This is the button that a user presses round a 10 ±0.1 mm tube to free it from a push-in port. Fingers should need 50 N at most.

Call the face that stops its stroke zero, with minus inward, and take the button at rest. A fixed brass sleeve guides it: 12.2 mm bore, rim at -1.0. At -5.5 the sleeve widens inside to 13.2 mm, and this edge must keep the button from falling out. It goes in from outside, by pushing.

Further in, 16 spring steel teeth grip the tube. They slope inward at 45° from a hinge circle 13.6 mm across at -6.6, to tips 9.6 mm across. Leave them free at rest, so that they can bite. After a 1 mm press their tips must stand clear of the largest tube. The teeth push the button back.

The port's barrel is 17.9 mm outside. Wet or oily surroundings, -20 to +80 °C; 200,000 a year.

It slides on brass, snaps in once and meets steel teeth: acetal suits all three and moulds in one shot, with two slides for the neck.

The nose is a closed hoop, 11 mm across at its front. Slits would make snapping in easier, but a slit nose would give way to the teeth. At rest it stands 0.45 mm short of them. Pressed 1 mm, it swings the tips to about 10.4 mm.

Behind the nose a 12.6 mm bead catches the sleeve's inner edge. Going through the 12.2 mm bore squeezes the hoop by about 3%, and the nose's taper leads it in. The shank is 12 mm over a bore of about 10.3 mm, which leaves just over 0.8 mm of wall.

The flange is 16.5 mm across, for two fingertips, and stays inside the barrel's outline. The mouth opens to 10.8 mm to start the tube. The release force is to be tested.

The part in build123d (millimetres):

```python
"""Release ring. z = 0 is the heel behind the flange, which stops on the sleeve. The nose is a closed hoop, which doesn't give way to the teeth."""

from math import cos, radians, sin, tan
from build123d import *

BREAK = 0.3
ROOT_R = 0.4  # inside corners of mouldings
GUIDE_D = 10.2
SLEEVE_OUT = 1.4
SLEEVE_IN = 4
GRAB_T = 0.12
GRAB_BEND_R = 0.6
TOOTH_ROOT = 7.3
TOOTH_ANGLE = 45
FLANGE_D, FLANGE_T, FLANGE_R, CROWN_D, CROWN_STEP, CROWN_H = 16.5, 1.4, 0.5, 14.6, 0.3, 1.1
MOUTH_D, MOUTH_L, HEEL_D, HEEL_L, SHANK_D, STROKE = 10.8, 1.8, 13.2, 0.6, 12, 1
BEAD_D, BEAD_LAND, NOSE_D, NOSE_L, NOSE_PLAY = 12.6, 0.3, 11, 1.65, 0.45
SLOPE = radians(TOOTH_ANGLE)
KNEE_R, KNEE_DEPTH = TOOTH_ROOT - (GRAB_BEND_R + GRAB_T) * sin(SLOPE), (GRAB_BEND_R + GRAB_T) * (1 - cos(SLOPE))
NOSE_Z = -round(STROKE + SLEEVE_OUT + SLEEVE_IN + KNEE_DEPTH + (KNEE_R - NOSE_D / 2) * tan(SLOPE) - NOSE_PLAY, 2)
BEAD_Z, RIM_Z = NOSE_Z + NOSE_L + BEAD_LAND, HEEL_L + FLANGE_T
FACE_Z = RIM_Z + CROWN_H
RING_SHANK = [(NOSE_D / 2, NOSE_Z), (BEAD_D / 2, NOSE_Z + NOSE_L), (BEAD_D / 2, BEAD_Z), (SHANK_D / 2, BEAD_Z), (SHANK_D / 2, 0)]
RING_BORE = [(MOUTH_D / 2, FACE_Z), (GUIDE_D / 2 + 0.1, FACE_Z - MOUTH_L), (GUIDE_D / 2, NOSE_Z)]


def turned(outline, axis=Axis.Z, mode=Mode.ADD):
    """Revolves an outline into the part that is being built."""
    with BuildSketch(Plane.XY if axis == Axis.Y else Plane.XZ, mode=Mode.PRIVATE) as section:
        Polygon(*outline, align=None)
    return revolve(section.sketch, axis, mode=mode)


with BuildPart() as ring:
    turned([*RING_SHANK, (HEEL_D / 2, 0), (HEEL_D / 2, HEEL_L), (FLANGE_D / 2, HEEL_L), (FLANGE_D / 2, RIM_Z),
            (CROWN_D / 2, RIM_Z), (CROWN_D / 2 - 0.1, RIM_Z + CROWN_STEP), (MOUTH_D / 2 + BREAK, FACE_Z), *RING_BORE])
    fillet(ring.edges().filter_by(GeomType.CIRCLE).group_by(SortBy.RADIUS)[-1], FLANGE_R)
    fillet(ring.edges().filter_by_position(Axis.Z, HEEL_L - 0.01, HEEL_L + 0.01).sort_by(SortBy.RADIUS)[0], ROOT_R)

result = ring.part
```
